One plate at each end of a servo motor's rotor closes off the magnets, anchors the bandage wound over them, and gives somewhere to add balancing weight. Measured from the face that touches magnets and core, each may be up to 5 mm thick. The shaft seat is 24.02 mm and knurled. At the front end a 27 mm shaft collar stops the plate, with its face 3 mm from the core. The magnets' outside is 46.1 mm, and the glass bandage, bonded with epoxy, runs straight on over the plate. The plate must not lead flux from one pole to the next. Speed is 3,400 rpm, temperature up to 110 °C. With two to a motor, we need 6,000 a year.

Steel here would short the magnets' ends together, so the plate is aluminium 6061-T6. It is a simple ring, turned from bar and parted off, and one design serves both ends.

It is 46.1 mm outside, flush with the magnets, so the bandage lies flat across the joint. Thickness is 4 mm at the rim. A recess 40 mm across and 1 mm deep in the outer face holds balancing putty, with a 3 mm rim outside it to keep the putty from flying off. The recess also brings the middle down to 3 mm, which is where the front collar seats.

The 24 mm bore presses on the knurl and is chamfered 0.3 mm at both ends to start it. The 0.02 mm of press holds only while the rotor is cool: from 20 to 110 °C the aluminium bore outgrows the steel shaft by about 0.026 mm, which leaves it some 0.006 mm loose. The bandage then holds the plate, which weighs only 11 g, through the epoxy on its rim, so that bond must run right round.

The model, in build123d:

```python
"""Rotor end plate."""

import math
from build123d import *

CORE_SEAT_D = 24
MAGNET_T = 3.5
CORE_D = 39
GLUE = 0.05
END_PLATE_T, TRIM_D, TRIM_DEPTH = 4, 40, 1  # the recess takes balancing putty
ROTOR_D = CORE_D + 2 * (GLUE + MAGNET_T)


def bend(before, corner, after, radius):
    """Start, middle and end of the arc that rounds a corner."""
    u, v = (before - corner).normalized(), (after - corner).normalized()
    half = math.radians(u.get_angle(v)) / 2
    run = radius / math.tan(half)
    return corner + u * run, corner + (u + v).normalized() * (radius / math.sin(half) - radius), corner + v * run


def outline(corners, plane=Plane.XY):
    """A closed sketch through corners (x, y), or (x, y, r) where they are rounded."""
    spots = [Vector(c[0], c[1]) for c in corners]
    turns = [bend(spots[k - 1], spots[k], spots[(k + 1) % len(spots)], c[2]) if c[2:] else (spots[k],) for k, c in enumerate(corners)]
    with BuildSketch(plane) as sketch:
        with BuildLine():
            for last, turn in zip(turns[-1:] + turns, turns):
                if (turn[0] - last[-1]).length > 1e-6:
                    Line(last[-1], turn[0])
                if len(turn) == 3:
                    ThreePointArc(*turn)
        make_face()
    return sketch.sketch


def section(*corners):
    """Half section (r, z) of a round feature."""
    return outline(corners, Plane.XZ)


PLATE_OUTSIDE = [(ROTOR_D / 2 - 0.3, END_PLATE_T), (ROTOR_D / 2, END_PLATE_T - 0.3), (ROTOR_D / 2, 0)]
PLATE_INSIDE = [(TRIM_D / 2 + 0.3, END_PLATE_T), (TRIM_D / 2, END_PLATE_T - 0.3), (TRIM_D / 2, END_PLATE_T - TRIM_DEPTH), (CORE_SEAT_D / 2 + 0.3, END_PLATE_T - TRIM_DEPTH),
                (CORE_SEAT_D / 2, END_PLATE_T - TRIM_DEPTH - 0.3), (CORE_SEAT_D / 2, 0.3), (CORE_SEAT_D / 2 + 0.3, 0)]

with BuildPart() as plate:
    revolve(section(*PLATE_OUTSIDE, *reversed(PLATE_INSIDE)), Axis.Z)

result = plate.part
```
